Between the two side members of a track beam, 96 mm apart, we need a part that ties them together and seats the hull's cross tubes. There are two beams in a snow blower, so 600 a year.

x is rearward, z from the ground, y from the beam's middle. The tubes are 25 mm wide, at x 606, 783 and 1052, with their undersides at z 125. A plate that takes the track tensioner's thrust leans on this part's front edge, flush with the first tube.

Two rollers, 90 mm in diameter, run below at x 678 and 868. Their rims lie from 27 to 43 mm either side of the middle, with a 44 mm waist between. When the bogie tips, a roller's axis rises to z 95.7. The drive sprocket, 14 mm thick, comes down to z 126 at x 946.

A tipped roller's rims rise to z 140.7, well through this plate, but its waist only to 117.7. So I keep the plate whole in the middle and notch both edges. At 4 mm thick its underside is at z 121, which clears the waist by 3 mm. The notches are 96 mm long and 24 mm deep, leaving a 48 mm strip and 3 mm beside each rim.

The sprocket's teeth would pass only 1 mm above the plate, and packed snow would jam there. A 100 x 24 mm opening lets them push it through. It runs 16 mm in between the rear notches, and there the strip is down to 12 mm on each side of it.

The plate starts flush with the front tube, where the tensioner's plate leans, and ends 4 mm behind the last tube to leave a ledge for its weld. Mild steel, laser cut, welded between the sides: flat work with no tooling.

The model, in build123d:

```python
"""Beam top. Its underside, 121 above the ground, lies on z = 0."""

import math
from build123d import *

SIDES = (-1, 1)  # left, right
CROSS_X = (606, 783, 1052)
CROSS = 25
CARCASS = 14
LUG_H = 20
TRACK_IN = CARCASS + LUG_H
ROLLER_D = 90
WHEEL_GAP = 27
BOGIE = (773, 95)
BOGIE_ARM = 95
ROLLER_Z = TRACK_IN + ROLLER_D / 2
BEAM_IN = 48
BEAM_DECK = 4
SPROCKET = (946, 246)


def polar(radius, angle, centre=(0, 0)):
    return centre[0] + radius * math.cos(math.radians(angle)), centre[1] + radius * math.sin(math.radians(angle))


def heading(a, b):
    return math.degrees(math.atan2(b[1] - a[1], b[0] - a[0]))


class Outline(BaseSketchObject):
    """A polygon; a corner (x, y, r) is rounded with r."""

    def __init__(self, *corners, mode=Mode.ADD):
        runs = []
        for before, corner, after in zip(corners[-1:] + corners[:-1], corners, corners[1:] + corners[:1]):
            p, radius = Vector(*corner[:2]), corner[2] if len(corner) > 2 else 0
            u, v = (Vector(*before[:2]) - p).normalized(), (Vector(*after[:2]) - p).normalized()
            half = math.acos(max(u.dot(v), -1)) / 2
            leg = radius / math.tan(half)
            runs.append([p + u * leg, p + (u + v).normalized() * (radius / math.sin(half) - radius), p + v * leg] if radius else [p])
        edges = []
        for run, following in zip(runs, runs[1:] + runs[:1]):
            if len(run) == 3:
                edges.append(Edge.make_three_point_arc(*run))
            if (following[0] - run[-1]).length > 1e-6:
                edges.append(Edge.make_line(run[-1], following[0]))
        face = Face(Wire(edges))
        super().__init__(face if face.normal_at().Z > 0 else -face, mode=mode)


def runs(wheels):
    """The straight runs (from, to, heading) of a belt that goes anticlockwise round wheels (x, y, r); a negative r presses from outside."""
    found = []
    for a, b in zip(wheels, wheels[1:] + wheels[:1]):
        way = heading(a, b) - math.degrees(math.asin((b[2] - a[2]) / math.dist(a[:2], b[:2])))
        found.append((polar(a[2], way - 90, a), polar(b[2], way - 90, b), way))
    return found


ROLLERS = [(BOGIE[0] + s * BOGIE_ARM, ROLLER_Z) for s in SIDES]

start, end = CROSS_X[0] - CROSS / 2, CROSS_X[2] + CROSS / 2 + 4
with BuildPart() as top:
    with BuildSketch():
        Outline((start, -BEAM_IN), (end, -BEAM_IN), (end, BEAM_IN), (start, BEAM_IN))
        with Locations(*[(x, s * BEAM_IN) for x, _ in ROLLERS for s in SIDES]):
            RectangleRounded(ROLLER_D + 6, 2 * (BEAM_IN - WHEEL_GAP + 3), 8, mode=Mode.SUBTRACT)
        with Locations((SPROCKET[0] + 4, 0)):
            RectangleRounded(100, 24, 6, mode=Mode.SUBTRACT)
    extrude(amount=BEAM_DECK)

result = top.part
```
